The rear wall of a stacker's lifting carriage ties the forks to the mast's guide rollers and the lifting chains. From the centreline, and from the floor with the forks lowered, it joins four upright fork plates, 15 mm thick, centred at 168.5 and 311.5 mm on each side, and two 20 mm roller plates centred at 235 mm. Two chain lugs, 50 mm wide, sit at 150 mm and 330 mm up. On the wall's front, ribs 15 mm high and 35 mm deep span the 128 mm between each pair of fork plates, at 160 and 495 mm up. Each fork's top plate meets the wall there too, from 82 to 88 mm up, and below it, with the forks lowered, stands one of the truck's legs, 116 mm wide at the wall and reaching 75 mm up. Each roller pulls or pushes with up to 15 kN, and each chain lifts 7.5 kN. The front wall's flanges meet it 47 mm ahead of its rear face across an 800 mm width, and a lid closes at 566 mm. Seen from the forks, cables arrive 70 mm right of centre and need tying near 325 mm; one enters a junction box whose two M4 screws are 40 mm apart, one above the other, centred 10 mm right of the centreline and 420 mm up. One is needed per truck, 400 a year.

Everything that lifts is welded to this wall, so it is a single bent plate without seams: 8 mm S235, laser cut, with two bends on a 10 mm inside radius. The 47 mm flanges stiffen its sides and meet the front wall. The ribs take the rollers' force across to the fork plates, so that the 8 mm wall needn't carry it in bending alone.

At the foot, two notches 128 mm wide leave the space between each pair of fork plates open up to 82 mm, while the plates themselves still land on the wall. The legs stand in these notches with at least 5 mm free at each side and 7 mm above.

Between the chain lugs little force passes, so I open a window 210 mm wide, from 70 to 340 mm up. It gives a hand and the cables a way in, and stops 20 mm short of the lugs. A 12 mm tongue left standing in its upper edge, 70 mm right of centre, takes the cable ties without another bracket. Higher up are a 30 mm hole for the cable's grommet and two tapped M4 holes for the junction box.

The model, in build123d:

```python
"""Carriage back. x points from the forks to the mast, with the wall's rear face at 0; y points left as seen from the forks, and z up from the floor."""

from build123d import *

LOOP_Y = -70
LOOP_TIE_Z = 325
FORK_W = 170
FORK_H = 60
FORK_T = 6
FORK_Y = 240
FORK_TOP = 88
SHANK_T = 15
CARRIAGE_Y, CARRIAGE_SEAM, CARRIAGE_BACK, CARRIAGE_TOP = 400, -275, -228, 570
BACK_T = 8
CAP_T = 4
BETWEEN_SHANKS = FORK_W - 2 * (FORK_T + SHANK_T)
CABLE_HOLE = 30
CUT = Mode.SUBTRACT
SIDES = (-1, 1)  # right, left


def grid(xs, ys):
    return [(x, y) for x in xs for y in ys]


def about_x(half):
    """Corners, followed by their mirror images in the x axis."""
    return [*half, *[(c[0], -c[1], *c[2:]) for c in reversed(half)]]


def outline(corners):
    """A sketch through corners (x, y) or (x, y, radius)."""
    with BuildSketch() as shape:
        Polygon(*[c[:2] for c in corners], align=None)
        for corner in corners:
            if len(corner) > 2:
                fillet(shape.vertices().sort_by_distance((*corner[:2], 0))[0], corner[2])
    return shape.sketch


def folded(line, thickness, radius):
    """The section of a bent sheet. The metal lies left of the line; a corner may name its own inside radius."""
    ways = [(Vector(*b[:2]) - Vector(*a[:2])).normalized() for a, b in zip(line, line[1:])]
    near, far = [], []
    for corner, before, after in zip(line, [ways[0], *ways], [*ways, ways[-1]]):
        step = Vector(-before.Y - after.Y, before.X + after.X) * (thickness / (1 + before.dot(after)))
        inside, turn = corner[2] if len(corner) > 2 else radius, before.cross(after).Z
        radii = ((), ()) if abs(turn) < 1e-9 else ((inside + thickness,), (inside,))[:: 1 if turn > 0 else -1]
        near.append((*corner[:2], *radii[0]))
        far.append((corner[0] + step.X, corner[1] + step.Y, *radii[1]))
    return outline(near + far[::-1])


def rectangle(x0, x1, y0, y1, radius=0, mode=Mode.ADD):
    with Locations(((x0 + x1) / 2, (y0 + y1) / 2)):
        if radius:
            RectangleRounded(abs(x1 - x0), abs(y1 - y0), radius, mode=mode)
        else:
            Rectangle(abs(x1 - x0), abs(y1 - y0), mode=mode)


def block(x0, x1, y0, y1, z0, z1, radius=0, mode=Mode.ADD):
    with BuildSketch(Plane.XY.offset(z0)) as base:
        rectangle(x0, x1, y0, y1, radius)
    extrude(base.sketch, amount=z1 - z0, mode=mode)


def carriage_wall(line, thickness, radius, notch):
    extrude(Plane.XY.offset(FORK_TOP - FORK_H) * folded(line, thickness, radius), amount=CARRIAGE_TOP - CAP_T - FORK_TOP + FORK_H)
    for side in SIDES:
        block(-20, 20, side * FORK_Y - notch, side * FORK_Y + notch, 0, FORK_TOP - FORK_T, mode=CUT)


JUNCTION_AT = (-10, 420)
BACK_WAY = (-10, 490)

with BuildPart() as back:
    carriage_wall(about_x([(CARRIAGE_SEAM - CARRIAGE_BACK, -CARRIAGE_Y), (0, -CARRIAGE_Y)]), BACK_T, 10, BETWEEN_SHANKS / 2)
    with BuildSketch(Plane.YZ):
        rectangle(-105, 105, 70, LOOP_TIE_Z + 15, 15)
        rectangle(LOOP_Y - 6, LOOP_Y + 6, LOOP_TIE_Z - 12, LOOP_TIE_Z + 25, 5, CUT)  # a tongue for the cables' ties
        with Locations(BACK_WAY):
            Circle(CABLE_HOLE / 2)
        with Locations(*grid([JUNCTION_AT[0]], (JUNCTION_AT[1] - 20, JUNCTION_AT[1] + 20))):
            Circle(4 / 2)
    extrude(amount=-BACK_T, mode=CUT)

result = back.part
```
